At the eye end of a focusing barrel, one ring keeps the setting ring in place and carries a rubber eyecup. Please design it. z = 0 is its face toward the setting ring, positive toward the eye.

The barrel has an M24 × 0.5 male thread from z = −0.8 to 3.2. It continues at 23.2 mm diameter and ends at z = 6.2, with a 21 mm bore. A 20.6 mm eyepiece cell slides out through that bore, so no locking force may squeeze it. A wave washer, 26.6 × 28.8 mm, presses on the face at z = 0 with about 6 N; the setting ring must keep 0.25 mm of end play without adjustment.

The eyecup has a bead of 27.8 mm bore, 1.4 mm wide, and next to it, toward the eye, a channel 30.2 mm across and 1.2 mm wide. It is pulled off and on by hand. The ring must not unscrew in use. 6,000 a year.

End play needs a positive stop. A 0.7 mm inner lip seats on the barrel's end when the ring is screwed home, so the thrust face always lands in the same place. The lip's 21 mm hole lets the eyepiece cell through.

The ring is turned from 6061-T6 and anodised black, with thread and thrust face cut in one chucking. It is 6.9 mm long and 30.2 mm across. A 28.4 mm groove, 1.6 mm wide, takes the eyecup's bead with 0.6 mm of stretch on diameter. The 1.1 mm flange beyond it fits the channel.

Three M1.6 grub screws lock the ring. Their holes lie in the groove, where the eyecup hides them, and they bear on the barrel's plain end rather than its thread. They are tightened lightly, because the barrel's wall is only 1.1 mm there. The wall they are tapped in is 2.45 mm thick, about the length of a 2.5 mm screw.

The model, in CadQuery:

```python
"""End ring."""

import cadquery as cq

EDGE = 0.2
FINE = 0.5
SCREW_D = 1.6
GRUB_L = 2.5
RUN_OUT = 0.8
JOURNAL_D = 24
END_D = 30.2
END_L = 6.9
END_FLANGE_T = 1.1
END_GROOVE_D = 28.4
END_GROOVE_W = SCREW_D  # as wide as its grub screws
END_LIP_T, END_LIP_D, GRUBS = 0.7, 21, 3
END_THREAD_L = 3.2
GRUB_Z = END_L - END_FLANGE_T - END_GROOVE_W / 2


def step(d, z0, z1):
    """A round step, or a bore, about z."""
    return cq.Workplane("XY", origin=(0, 0, z0)).circle(d / 2).extrude(z1 - z0)


groove = GRUB_Z - END_GROOVE_W / 2
ring = (
    step(END_D, 0, groove)
    .union(step(END_GROOVE_D, 0, END_L))
    .union(step(END_D, END_L - END_FLANGE_T, END_L))
    .faces("<Z or >Z")
    .edges()
    .chamfer(EDGE)
    .cut(step(END_LIP_D, 0, END_L))
    .cut(step(JOURNAL_D - FINE, 0, END_L - END_LIP_T))
    .cut(step(JOURNAL_D, 0, END_THREAD_L + RUN_OUT))
)

grub_hole = (
    cq.Workplane("XZ", origin=(0, -END_GROOVE_D / 2, GRUB_Z))
    .circle(SCREW_D / 2)
    .extrude(-(GRUB_L + EDGE))
)
for k in range(GRUBS):
    ring = ring.cut(grub_hole.rotate((0, 0, 0), (0, 0, 1), 360 * k / GRUBS))

result = ring
```
